- Lines the cable way in a robot's electronics deck, so that the sheet's edge cannot cut the cables.
- The deck is 3 mm aluminium. Its opening is 56 by 68 mm with 10 mm corners, and the deck's top must stay flush there.
- Six lines pass: two motor cables of 6 mm, two brake cables of 3 mm and two Bowden cables of 4 mm. They need at least 45 by 55 mm of clear way.
- The motors below rock by 5 degrees each way, so the cables rub a little in use.
- Indoors, 15 to 30 °C, with no oil.
- 100 a year.

A moulded snap-in grommet of this size would need its own tool for 100 pieces a year. A flat frame cut by laser from 5 mm EPDM sheet needs none, and soft rubber is what rubbing cables want.

The outside is 55.8 by 67.8 mm, which leaves 0.1 mm all round for the glue that holds it in the opening. The frame is 2.9 mm wide, so 50 by 62 mm stay open.

At 5 mm it is thicker than the deck. Set flush on top, it stands 2 mm out below, and covers the lower edge on the side where the cables come up from the moving motors. The inner corners have a 7 mm radius.

The part in build123d (millimetres):

```python
"""Deck grommet."""

from build123d import *

BOND = 0.1
GROMMET_T, GROMMET_W = 5, 3
WINDOWS = {"deck": (56, 68, 10), "panel": (68, 104, 10), "waist": (66, 40, 6), "shelf": (64, 62, 8)}  # cable ways: width, depth, corner
CUT = Mode.SUBTRACT
window = "deck"
gripped = ()

w, deep, corner = WINDOWS[window]
with BuildPart() as part:
    with BuildSketch():
        RectangleRounded(w - 2 * BOND, deep - 2 * BOND, corner - BOND)
        if not gripped:
            RectangleRounded(w - 2 * GROMMET_W, deep - 2 * GROMMET_W, corner - GROMMET_W, mode=CUT)
        for x, y, d in gripped:
            with Locations((x, y)):
                Circle(d / 2 - 0.25, mode=CUT)
                Rectangle(1.5, deep, align=(Align.CENTER, Align.MIN if y > 0 else Align.MAX), mode=CUT)
    extrude(amount=GROMMET_T)

result = part.part
```
